Behind the body of a nozzle cylinder, this part forms the chamber for blow air at 41.4 bar. The datum is the body's rear face, 120 mm across with flats 48.9 mm from the axis. It has an 82 mm bore and four M8 holes on a 70.66 mm square.

- 11.5 mm ahead of the datum, a floating piston's cushion, 49 x 72 mm, rests on the part with up to 3.5 kN. Control air must still get past it.
- A head with seals for a 55 mm bore runs from 6.5 mm ahead to 64 mm behind.
- Blow air enters 77.5 mm behind, 60 degrees from the top, through a G1/2 fitting; a G1/4 gauge port is on top.
- At 97.5 mm a cap with a 54.85 mm spigot closes it, with four M8 screws on a 33.75 mm radius.

It must come off with hand tools. Yearly need: 400.

The cap's screws set the wall. With 80 mm outside and 55 mm inside, it is 12.5 mm thick, and an 8 mm thread leaves 4.5 mm. Hoop stress there is 4.14 x 27.5 / 4.5 = 25 MPa, low for 6061-T6.

It is turned from bar, spigot and bore in one chucking so that the head runs true to the body. The bore is honed, hard anodised and polished.

Two crossed slots, 10 mm wide and 2 mm deep, let control air past the seated cushion. The bore starts 2 mm wider and ramps down behind the slots, so that seals never meet a slot's edge. Flat seats are milled for the fitting and the gauge plug, which seal on their faces.

The 12.7 mm flange has two opposite M8 jack holes for pushing the tube off square. Two notches in the rear end take levers for the cap.

CAD program (FreeCAD, mm):

```python
"""Tube."""

import math
import FreeCAD as App
import Part
from FreeCAD import Vector

BOLT_SQUARE = 70.66  # four M8
G14 = (13.157, 1.337, 11.8)
G12 = (20.955, 1.814, 19)
M8 = (8, 1.25, 6.8)
M8_CLEAR = 9
MIDDLE_BORE = 80
BLOW_BORE = 55
SPIGOT_PLAY = 0.15  # the hard coats take 0.06 of it
EDGE = 0.5
LEAD_L, LEAD = 2, 1.5  # lead-in for seals: length, and change of diameter
RAMP_L, RELIEF = 2.5, 2  # the slots open into a bore wider than a free lip, and a ramp leads on from there
BODY_D = 120
FLAT = 48.9
SPIGOT_BORE = MIDDLE_BORE + RELIEF
BOLTS = [(y * BOLT_SQUARE / 2, z * BOLT_SQUARE / 2) for y, z in ((-1, 1), (-1, -1), (1, -1), (1, 1))]
TUBE_SPIGOT_L = 11.5
TUBE_D, TUBE_L, FLANGE_T = 80, 97.5, 12.7
TUBE_SPIGOT_D = SPIGOT_BORE - SPIGOT_PLAY
TUBE_GROOVE = (-7.5, 3.3, SPIGOT_BORE - 4)
SLOT_W, SLOT_DEPTH = 10, 2
BLOW_BORE_X = SLOT_DEPTH + EDGE + RAMP_L - TUBE_SPIGOT_L  # the ramp into the bore lies behind the slots
BLOW_X, BLOW_ANGLE, BLOW_SEAT_R, BLOW_SEAT_D = 77.5, 60, 37, 33
GAUGE_SEAT_R = 38
GAUGE_SEAT_L = 24
CAP_BOLT_R, CAP_BOLT_ANGLE, CAP_HOLE = 33.75, 25, (M8, 17.5, 21)  # depths
CAP_BOLTS = [(CAP_BOLT_R * math.sin(a), CAP_BOLT_R * math.cos(a))
             for a in (math.radians(CAP_BOLT_ANGLE + 90 * k) for k in range(4))]
JACK_R = 46.5
JACK_ANGLE = 26
JACKS = [(r * math.sin(math.radians(JACK_ANGLE)), r * math.cos(math.radians(JACK_ANGLE))) for r in (JACK_R, -JACK_R)]
LEVER_W, LEVER_DEPTH, LEVER_R, LEVER_ANGLE = 8, 2, 38, 45  # two notches for levering off the cap
TUBE_FRONT = [(-TUBE_SPIGOT_L, TUBE_SPIGOT_D - 2 * EDGE), (EDGE - TUBE_SPIGOT_L, TUBE_SPIGOT_D), (0, TUBE_SPIGOT_D),
              (0, BODY_D - 2 * EDGE), (EDGE, BODY_D)]
TUBE_REAR = [(FLANGE_T - EDGE, BODY_D), (FLANGE_T, BODY_D - 2 * EDGE), (FLANGE_T, TUBE_D), (TUBE_L - EDGE, TUBE_D),
             (TUBE_L, TUBE_D - 2 * EDGE)]
TUBE_INSIDE = [(-TUBE_SPIGOT_L, BLOW_BORE + RELIEF + EDGE), (EDGE / 2 - TUBE_SPIGOT_L, BLOW_BORE + RELIEF),
               (BLOW_BORE_X - RAMP_L, BLOW_BORE + RELIEF), (BLOW_BORE_X, BLOW_BORE),
               (TUBE_L - LEAD_L, BLOW_BORE), (TUBE_L, BLOW_BORE + LEAD)]


def round_piece(profile):
    """A round piece about x, from (x, diameter) points."""
    points = [Vector(x, d / 2, 0) for x, d in profile]
    face = Part.Face(Part.makePolygon(points + points[:1]))
    return face.revolve(Vector(0, 0, 0), Vector(1, 0, 0), 360)


def cut_grooves(body, grooves, from_d):
    for x, width, d in grooves:
        body = body.cut(round_piece([(x, d), (x + width, d), (x + width, from_d), (x, from_d)]))
    return body


def cut_flats(body):
    """The bottom flat and the far side's flat, shared by body and tube."""
    return body.common(
        Part.makeBox(2 * BODY_D, 2 * BODY_D, 2 * BODY_D, Vector(-BODY_D, FLAT - 2 * BODY_D, -FLAT)))


def cut_holes(body, points, d, x, length):
    """Holes along x, from x on, at (y, z) points."""
    for y, z in points:
        body = body.cut(Part.makeCylinder(d / 2, length, Vector(x, y, z), Vector(1, 0, 0)))
    return body


BLOW_Y, BLOW_Z = math.sin(math.radians(BLOW_ANGLE)), math.cos(math.radians(BLOW_ANGLE))
BLOW_DIR = Vector(0, BLOW_Y, BLOW_Z)
BLOW_SEAT = Vector(BLOW_X, BLOW_SEAT_R * BLOW_Y, BLOW_SEAT_R * BLOW_Z)

tube = round_piece(TUBE_FRONT + TUBE_REAR + TUBE_INSIDE[::-1])
tube = cut_grooves(tube, [TUBE_GROOVE], BODY_D)
tube = cut_flats(tube)

# slots let the air past the pad
for width, height in ((BODY_D, SLOT_W), (SLOT_W, BODY_D)):
    tube = tube.cut(Part.makeBox(SLOT_DEPTH, width, height, Vector(-TUBE_SPIGOT_L, -width / 2, -height / 2)))

tube = cut_holes(tube, BOLTS, M8_CLEAR, 0, FLANGE_T)
tube = cut_holes(tube, JACKS, M8[0], 0, FLANGE_T)

size, tapped, drilled = CAP_HOLE
tube = cut_holes(tube, CAP_BOLTS, size[2], TUBE_L - drilled, drilled)
tube = cut_holes(tube, CAP_BOLTS, size[0], TUBE_L - tapped, tapped)

lever_x = TUBE_L - LEVER_DEPTH
notch = Part.makeCylinder(LEVER_W / 2, LEVER_DEPTH, Vector(lever_x, LEVER_R, 0), Vector(1, 0, 0))
notch = notch.fuse(Part.makeBox(LEVER_DEPTH, LEVER_W, LEVER_W, Vector(lever_x, LEVER_R, -LEVER_W / 2)))
notch = notch.removeSplitter()
for angle in (90 - LEVER_ANGLE, 270 - LEVER_ANGLE):
    tube = tube.cut(notch.rotated(Vector(0, 0, 0), Vector(1, 0, 0), angle))

tube = tube.cut(Part.makeBox(GAUGE_SEAT_L, TUBE_D, TUBE_D,
                             Vector(BLOW_X - GAUGE_SEAT_L / 2, -TUBE_D / 2, GAUGE_SEAT_R)))
tube = tube.cut(Part.makeCylinder(G14[0] / 2, GAUGE_SEAT_R, Vector(BLOW_X, 0, 0)))

tube = tube.cut(Part.makeCylinder(BLOW_SEAT_D / 2, TUBE_D, BLOW_SEAT, BLOW_DIR))
tube = tube.cut(Part.makeCylinder(G12[0] / 2, BLOW_SEAT_R, Vector(BLOW_X, 0, 0), BLOW_DIR))

result = tube.removeSplitter()
Part.show(result)
```
